Left side wall of a hand-cranked pasta maker, 3,000 a year, floury kitchen. Points: mm behind its front edge/above the table; depths: outward from its inner face.

Foot: on the base at 20, M6 screws from below at 16 and 154, depth 7.

Bearings 35x10: 94/198 and 170/198, depth 2-12; gears run beyond 16.

A bearing block, 43 square, 11.8 thick, slides (centre 40.9-46.1) at height 228 between a front M8 screw (depth 7.5) and an 8.5 spring seated at 85.6 (depth 5). Dough loads it 435 N forward, 265 N up.

M6 tie rods: 24/181, 68.5/166, 75/88, 158/236; outer nuts at depth 7.

A cutter enters from the front, heights 103-157, back to 82; its M6 clamp screw: height 167, depth 5.5.

M4 screws: cover, seated at depth 12: 13/49, 156/49, 12/263, 179/237; tray: 99.9/244.5, 132.9/261.3.

Spring hooks of 1.2 wire, 7 deep: 12.2/186.8, 79.9/159.3.

Blind seats at several depths and many local lands suit a sand casting in iron, machined where parts fit and painted elsewhere. A 4 mm web joins a 12 mm rim, and metal is added at the bosses and the foot. The pattern parts 2 mm from the inner face, with 1.5 degrees of draft.

The bearing seats are 35.02 mm across and 12.2 mm deep. In a 15 mm boss that leaves a 2.8 mm shoulder around a 28 mm shaft hole, and the boss stays 1 mm clear of the gears.

The block's window is 48.2 mm long, which is the block plus its travel, so its ends are the stops. It is 43.2 mm high for a sliding fit. Behind it a slot 9.5 mm wide holds the spring and ends in a taller crosswise slot, which gives the spring a flat seat.

The foot flares to 21 mm for a broad stand on the base. Foot, cutter notch and clamp land are milled.

The part in FreeCAD (millimetres):

```python
"""Left frame."""

import FreeCAD as App
import Part
from FreeCAD import Vector
from math import acos, atan2, cos, degrees, dist, hypot, radians, sin, sqrt, tan


def polar(centre, radius, angle):
    return centre[0] + radius * cos(radians(angle)), centre[1] + radius * sin(radians(angle))


BOARD_T = 18
BOARD_Z = 1.5
SKIN_T = 0.46
BASE_TOP = BOARD_Z + BOARD_T + SKIN_T
BASE_SCREW_X = 89
BASE_SCREW_YS = (16, 154)
FRAME_X = 82
ROLLER_D = 56
GAP_MIN, GAP, GAP_MAX = 0.5, 0.8, 5
REAR, FRONT_Z = (94, 198), 228
CLOSED_Y, FRONT_Y, OPEN_Y = (REAR[0] - sqrt((ROLLER_D + gap) ** 2 - (FRONT_Z - REAR[1]) ** 2) for gap in (GAP_MIN, GAP, GAP_MAX))
FRONT = (FRONT_Y, FRONT_Z)
CHAMFER = 0.5
BEARING_D = 35
BEARING_SEAT = BEARING_D + 0.02
BEARING_FLOAT = 0.2
MAIN_GEAR, PINION = (2, 58, 0, 0.15), (2, 18, 0, 0.15)
MESH = MAIN_GEAR[0] * (MAIN_GEAR[1] + PINION[1]) / 2
DRIVE = polar(REAR, MESH, 0)
FRONT_ROD = (24, 181)
REAR_ROD = (68.5, 166)
TIE_RODS = [FRONT_ROD, REAR_ROD, (75, 88), (158, 236)]
NUT_SEAT = 7
FRONT_BLADE = 38
REAR_BLADE = 28
SCRAPER_DROP = 9
COIL_R = 4.2
COIL_START = 36
HOOK_LEG = 12.5
HOOK_HOLE = 1.6
HOOK_DEPTH = 8
HOOK = polar(polar((0, 0), COIL_R, COIL_START), HOOK_LEG, COIL_START + 90)
BLOCK = 43
BLOCK_PLAY = 0.1
WINDOW_R = 4.5
WINDOW_DEPTH = 12.3
GAP_SCREW_X = 89.5
GAP_BOSS = 16
SPRING_X = 87
SPRING_SLOT = 9.5
SPRING_SEAT_Y, SPRING_SEAT = CLOSED_Y + BLOCK / 2 + 18, (16.5, 7)
SPRING_DEPTH = SPRING_X - FRAME_X + SPRING_SLOT / 2
KEEPER_X = 87.5
KEEPER_Z = 167
TRAY_AT = (92, 227)
TRAY_SLOPE = 27
TRAY_HOLES = [(15, 12), (52, 12)]
TRAY_SCREWS = [polar(polar(TRAY_AT, s, TRAY_SLOPE), n, TRAY_SLOPE + 90) for s, n in TRAY_HOLES]
STOCK = 2
DRAFT = 1.5
FRAME_PARTING = 2
FRAME_EDGE = 1.8
FRAME_T, FRAME_TOP, WEB_T, BOSS_T, FOOT_T, FLARE_Z = 12, 275, 4, 15, 22, 68
NOTCH_LOW, NOTCH_HIGH, NOTCH_BACK, NOTCH_R = 103, 157, 82, 7
FRAME_BACK = [(170, 62, 40), (156, 108, 40), (198, 168, 30), (198, FRAME_TOP, 70)]
FRAME_HEAD = [(0, FRAME_TOP, 14), (0, 198, 10)]
FOOT_L, PAD_TOP, SETBACK = FRAME_BACK[0][0], 174, 5
FRAME = [(0, BASE_TOP - STOCK, 0), (FOOT_L, BASE_TOP - STOCK, 0), *FRAME_BACK, *FRAME_HEAD, (SETBACK, PAD_TOP + 4, 2), (-STOCK, PAD_TOP, 2),
         (-STOCK, NOTCH_HIGH - STOCK, 2), (NOTCH_BACK - STOCK, NOTCH_HIGH - STOCK, NOTCH_R), (NOTCH_BACK - STOCK, NOTCH_LOW + STOCK, NOTCH_R), (0, NOTCH_LOW + STOCK, 8)]
FRAME_POCKETS = [
    [(27, 25, 3), (143, 25, 3), (143, 57, 4), (165, 57, 3), (151, 109, 44), (191, 167, 8), (192, 183, 3), (171, 183, 4), (171, 257, 6), (140, 268, 3), (140, 254, 4),
     (109, 254, 4), (109, 238, 4), (84, 238, 4), (84, 207, 4), (6, 207, 3), (11, 173, 3), (28, 173, 3), (28, 162, 3), (87, 162, 11), (87, 96, 11), (6, 96, 4), (6, 57, 3), (27, 57, 4)],
    [(21, 258, 3), (122, 258, 3), (122, 270, 3), (21, 270, 3)]]
FRAME_WINDOWS = [[(34, 32, 4), (136, 32, 4), (130, 76, 12), (40, 76, 12)], [(96, 86, 8), (146, 86, 8), (143, 114, 20), (176, 166, 6), (114, 166, 8), (96, 122, 20)]]
FOOT_HOLLOW = [(6, 41, 2), (164, 41, 2), (164, FLARE_Z + 4, 2), (6, FLARE_Z + 4, 2)]
COVER_SCREWS = [(13, 49), (156, 49), (12, 263), (179, 237)]
WINDOW_BOSS = (OPEN_Y - BLOCK / 2 - 8, FRONT_Z - BLOCK / 2 - 5, SPRING_SEAT_Y + 4, FRONT_Z + BLOCK / 2 + 5)
BEARING_BOSS, SHAFT_HOLE, ROD_BOSS, SPOT_FACE = 45, 28, 20, 16


def outline(corners, inset=0):
    """A closed outline through corners (u, v, radius), counterclockwise, drawn in by the inset."""
    points = [Vector(u, v, 0) for u, v, _ in corners]
    turns = []
    for i, (_, _, radius) in enumerate(corners):
        corner = points[i]
        back = (points[i - 1] - corner).normalize()
        ahead = (points[(i + 1) % len(points)] - corner).normalize()
        half = back.getAngle(ahead) / 2
        inward = (back + ahead).normalize()
        side = 1 if ahead.cross(back).z > 0 else -1
        corner = corner + inward * (side * inset / sin(half))
        if radius:
            radius -= side * inset
        start = corner + back * (radius / tan(half))
        middle = corner + inward * (radius / sin(half) - radius)
        end = corner + ahead * (radius / tan(half))
        turns.append((start, middle, end, radius))
    edges = []
    for i, (start, middle, end, radius) in enumerate(turns):
        if radius:
            edges.append(Part.Arc(start, middle, end).toShape())
        edges.append(Part.LineSegment(end, turns[(i + 1) % len(turns)][0]).toShape())
    return edges


def panel(u0, v0, u1, v1, radius=0):
    return [(u0, v0, radius), (u1, v0, radius), (u1, v1, radius), (u0, v1, radius)]


def slot(a, b, d):
    """The outline of a slot, d wide, with its ends centred on a and b."""
    a, b = Vector(*a), Vector(*b)
    along = (b - a).normalize() * (d / 2)
    across = Vector(-along.y, along.x, 0)
    return [
        Part.LineSegment(a - across, b - across).toShape(),
        Part.Arc(b - across, b + along, b + across).toShape(),
        Part.LineSegment(b + across, a + across).toShape(),
        Part.Arc(a + across, a - along, a - across).toShape(),
    ]


def prism(edges, height):
    return Part.Face(Part.Wire(edges)).extrude(Vector(0, 0, height))


def tapered(first, last, z0, z1):
    """The solid between two outlines, the first at z0 and the last at z1."""
    first = [edge.translated(Vector(0, 0, z0)) for edge in first]
    last = [edge.translated(Vector(0, 0, z1)) for edge in last]
    faces = [Part.Face(Part.Wire(first)), Part.Face(Part.Wire(last))]
    for near, far in zip(first, last):
        a, b = [vertex.Point for vertex in near.Vertexes]
        c, d = [vertex.Point for vertex in far.Vertexes]
        if isinstance(near.Curve, Part.Circle):
            sweep = degrees(near.LastParameter - near.FirstParameter)
            faces.append(Part.makeLine(a, c).revolve(near.Curve.Center, near.Curve.Axis, sweep))
        else:
            faces.append(Part.Face(Part.makePolygon([a, b, d, c, a])))
    return Part.Solid(Part.Shell(faces))


def drafted(corners, z0, z1, edge=0, draft=DRAFT):
    """The shape drawn from z0 to z1, narrowing by the draft, with its far edge rounded."""
    inset = abs(z1 - z0) * tan(radians(draft))
    pad = tapered(outline(corners), outline(corners, inset), z0, z1)
    if edge:
        rim = [e for e in pad.Edges if all(abs(v.Z - z1) < 1e-4 for v in e.Vertexes)]
        pad = pad.makeFillet(edge, rim)
    return pad


def drafted_disc(at, d, z0, z1, seam=0):
    """A round boss or hole from z0 to z1, narrowing by the draft, with its seam at an angle."""
    height = abs(z1 - z0)
    base = Vector(*at, z0)
    cone = Part.makeCone(d / 2, d / 2 - height * tan(radians(DRAFT)), height, base, Vector(0, 0, 1 if z1 > z0 else -1))
    return cone.rotated(base, Vector(0, 0, 1), seam)


def flare(thickness):
    """All that lies under a frame's rim, which sweeps out to the foot."""
    foot = thickness + FOOT_T - FRAME_T
    run, rise = FLARE_Z - (BASE_TOP - STOCK), foot - thickness
    lean = atan2(rise, run)
    radius = hypot(run, rise) / (2 * sin(lean))
    start = Vector(-250, FLARE_Z, thickness)
    middle = Vector(-250, FLARE_Z - radius * sin(lean), thickness + radius * (1 - cos(lean)))
    end = Vector(-250, BASE_TOP - STOCK, foot)
    sweep = Part.Arc(start, middle, end).toShape()
    rest = Part.makePolygon([end, Vector(-250, 0, foot), Vector(-250, 0, -10), Vector(-250, 300, -10), Vector(-250, 300, thickness), start])
    return Part.Face(Part.Wire([sweep, *rest.Edges])).extrude(Vector(500, 0, 0))


def scraper_place(rod, roller, blade, way):
    """A scraper on its rod, its edge on the roller; way is 1 where the sheet passes behind it."""
    span, reach = dist(rod, roller), hypot(blade, SCRAPER_DROP)
    lean = atan2(roller[1] - rod[1], way * (roller[0] - rod[0])) - acos((span**2 + reach**2 - (ROLLER_D / 2) ** 2) / (2 * span * reach)) + atan2(SCRAPER_DROP, blade)
    return (
        App.Placement(Vector(0, *rod), App.Rotation())
        * App.Placement(Vector(0, 0, 0), App.Rotation(Vector(0, 0, 1), 90 - 90 * way))
        * App.Placement(Vector(0, 0, 0), App.Rotation(Vector(1, 0, 0), degrees(lean)))
    )


SCRAPERS = [scraper_place(FRONT_ROD, FRONT, FRONT_BLADE, 1), scraper_place(REAR_ROD, REAR, REAR_BLADE, -1)]
HOOKS = [tuple(place.multVec(Vector(0, *HOOK)))[1:] for place in SCRAPERS]
FRAME_HOLES = [(COVER_SCREWS, 4.5, FRAME_T), (TRAY_SCREWS, 4, FRAME_T), (HOOKS, HOOK_HOLE, HOOK_DEPTH), (TIE_RODS, 6.6, FOOT_T)]
FRAME_TAPS = [  # in the edges: place, way, thread, pitch, depth of thread and of drill
    ((0, FRONT_Z, GAP_SCREW_X - FRAME_X), (1, 0, 0), 8, 1.25, 22, 24),
    ((0, KEEPER_Z, KEEPER_X - FRAME_X), (1, 0, 0), 6, 1, 14, 17),
    *[((y, BASE_TOP, BASE_SCREW_X - FRAME_X), (0, 1, 0), 6, 1, 14, 17) for y in BASE_SCREW_YS]]


def frame_casting():
    """The right frame with its stock: a web, a rim, and lands for all that is bored or tapped."""
    boss_top = BOSS_T + STOCK
    bosses = [
        drafted(panel(*WINDOW_BOSS, 6), WEB_T, boss_top),
        drafted_disc(REAR, BEARING_BOSS, WEB_T, boss_top, 135),
        drafted_disc(DRIVE, BEARING_BOSS, WEB_T, boss_top),
        drafted(panel(1, FRONT_Z - GAP_BOSS / 2, 20, FRONT_Z + GAP_BOSS / 2, 2), WEB_T, boss_top),
    ]
    # the seams of the rod bosses are buried in the rim
    for at, seam in zip(TIE_RODS, (-90, -90, 90, 0)):
        bosses.append(drafted_disc(at, ROD_BOSS, WEB_T / 2, NUT_SEAT + STOCK, seam))

    travel = (OPEN_Y, FRONT_Z), (CLOSED_Y, FRONT_Z)
    narrowing = 2 * (FOOT_T + 1) * tan(radians(DRAFT))
    openings = [
        *[drafted(window, FOOT_T, -1) for window in FRAME_WINDOWS],
        drafted_disc(REAR, SHAFT_HOLE, FOOT_T, -1),
        drafted_disc(DRIVE, SHAFT_HOLE, FOOT_T, -1),
        tapered(slot(*travel, SHAFT_HOLE), slot(*travel, SHAFT_HOLE - narrowing), FOOT_T, -1),
    ]

    casting = (
        drafted(FRAME, FRAME_PARTING, FOOT_T + 1)
        .fuse(drafted(FRAME, FRAME_PARTING, 0, FRAME_EDGE))
        .common(flare(FRAME_T))
        .cut(drafted(FOOT_HOLLOW, FOOT_T, FRAME_T, draft=2))
    )
    for pocket in FRAME_POCKETS:
        casting = casting.cut(drafted(pocket, FOOT_T, WEB_T, 2))
    for boss in bosses:
        casting = casting.fuse(boss)
    for opening in openings:
        casting = casting.cut(opening)
    return casting.removeSplitter()


def spring_pocket():
    """A slot out of the block's window, with a cross head that leaves the spring a flat seat."""
    channel = prism(outline(panel(CLOSED_Y, FRONT_Z - SPRING_SLOT / 2, SPRING_SEAT_Y - 1, FRONT_Z + SPRING_SLOT / 2, 4)), SPRING_DEPTH)
    length, width = SPRING_SEAT
    y, reach = SPRING_SEAT_Y - width / 2, (length - width) / 2
    head = prism(slot((y, FRONT_Z - reach), (y, FRONT_Z + reach), width), SPRING_DEPTH)
    return channel.fuse(head)


def make_right_frame():
    frame = frame_casting()

    # foot, cutter notch and keeper pad
    for face in (panel(-5, 0, FOOT_L + 5, BASE_TOP), panel(-20, NOTCH_LOW, NOTCH_BACK, NOTCH_HIGH, NOTCH_R), panel(-5, NOTCH_LOW, 0, PAD_TOP + 5)):
        frame = frame.cut(prism(outline(face), FOOT_T + 1))

    # bosses, faced under the gears
    frame = frame.cut(prism(outline(panel(-5, NOTCH_HIGH, FRAME_TOP, FRAME_TOP)), FOOT_T).translated(Vector(0, 0, BOSS_T)))

    seat_r, seat_depth = BEARING_SEAT / 2, FRAME_T + BEARING_FLOAT
    profile = [(0, 0), (seat_r + CHAMFER, 0), (seat_r, CHAMFER), (seat_r, seat_depth), (0, seat_depth), (0, 0)]
    seat = Part.Face(Part.makePolygon([Vector(r, 0, z) for r, z in profile])).revolve(Vector(0, 0, 0), Vector(0, 0, 1), 360)
    for at in (REAR, DRIVE):
        frame = frame.cut(seat.translated(Vector(*at, 0)))

    # the block's window
    half = BLOCK / 2 + BLOCK_PLAY
    window = prism(outline(panel(OPEN_Y - BLOCK / 2, FRONT_Z - half, CLOSED_Y + BLOCK / 2, FRONT_Z + half, WINDOW_R)), WINDOW_DEPTH)
    frame = frame.cut(window).cut(spring_pocket())

    for at in TIE_RODS:
        frame = frame.cut(Part.makeCylinder(SPOT_FACE / 2, FOOT_T, Vector(*at, NUT_SEAT)))
    for places, d, depth in FRAME_HOLES:
        for at in places:
            frame = frame.cut(Part.makeCylinder(d / 2, depth, Vector(*at, 0)))
    for at, way, d, pitch, depth, drilled in FRAME_TAPS:
        frame = frame.cut(Part.makeCylinder(d / 2, depth, Vector(*at), Vector(*way)))
        frame = frame.cut(Part.makeCylinder((d - pitch) / 2, drilled, Vector(*at), Vector(*way)))
    return frame.removeSplitter()


result = make_right_frame().mirror(Vector(0, 0, 0), Vector(0, 0, 1))
Part.show(result)
```
